Seal wanted between a small electronics box and the metal sheet it hangs from, under the tank of a spray drone.

The box's open rim measures 72 × 76 mm outside, with 6 mm corner radii. Its walls are 2.5 mm thick, and each corner is a solid block 10 mm square. From the box's centre, M3 screws pass at x = ±30, y = ±32 mm. The sheet is flat and covers the whole rim, apart from a 20 mm cable hole at the centre. Once screwed up, the gap between rim and sheet should be about 0.85 mm.

Water, mud and leaking crop chemicals reach the joint, at 0 to 45 °C. The box is opened now and then for service. 2,000 a year.

A flat joint closed by four screws needs only a flat gasket. I cut it from 1 mm EPDM sheet on a steel-rule die. EPDM stands water and weather well; the crop chemicals in use should be tried on a sample. The stated gap squeezes it by 0.15 mm.

The outside follows the rim, 72 × 76 mm with 6 mm corners. The window is a plain 50 × 68 mm rectangle with 4 mm corners. It doesn't follow the box's corner blocks, so the band stays wide enough to handle: 11 mm at the sides and 4 mm at the ends.

The four 3.4 mm screw holes lie wholly within the band. At least 3 mm of rubber remains between each hole and the window. The corner block backs 2.3 mm of it, so water that creeps along a screw still meets a seal. The window leaves the cable hole free.

The model, in FreeCAD:

```python
"""Box gasket."""

import FreeCAD as App
import Part
from FreeCAD import Vector

SIDES = (1, -1)
CLEAR_D = {2.2: 2.4, 2.9: 3.2, 3: 3.4, 3.5: 3.9, 4: 4.5, 5: 5.5, 6: 6.6}


def both(spots):
    """The spots and their mirror images across x = 0."""
    return [(side * x, *rest) for x, *rest in spots for side in SIDES if x or side > 0]


BOX_GASKET_T = 1
BOX_HALF = (36, 38)
BOX_WINDOW = (25, 34)
BOX_SCREWS = both([(30, -32), (30, 32)])


def rect(u0, u1, v0, v1, r):
    box = Part.makeBox(u1 - u0, v1 - v0, BOX_GASKET_T, Vector(u0, v0, 0))
    return box.makeFillet(r, [e for e in box.Edges if e.BoundBox.ZLength > BOX_GASKET_T / 2])


def dots(d, spots):
    return [Part.makeCylinder(d / 2, BOX_GASKET_T, Vector(x, y, 0)) for x, y in spots]


(w, h), (u, v) = BOX_HALF, BOX_WINDOW
gasket = rect(-w, w, -h, h, 6).cut([rect(-u, u, -v, v, 4)] + dots(CLEAR_D[3], BOX_SCREWS))

result = gasket
Part.show(result)
```
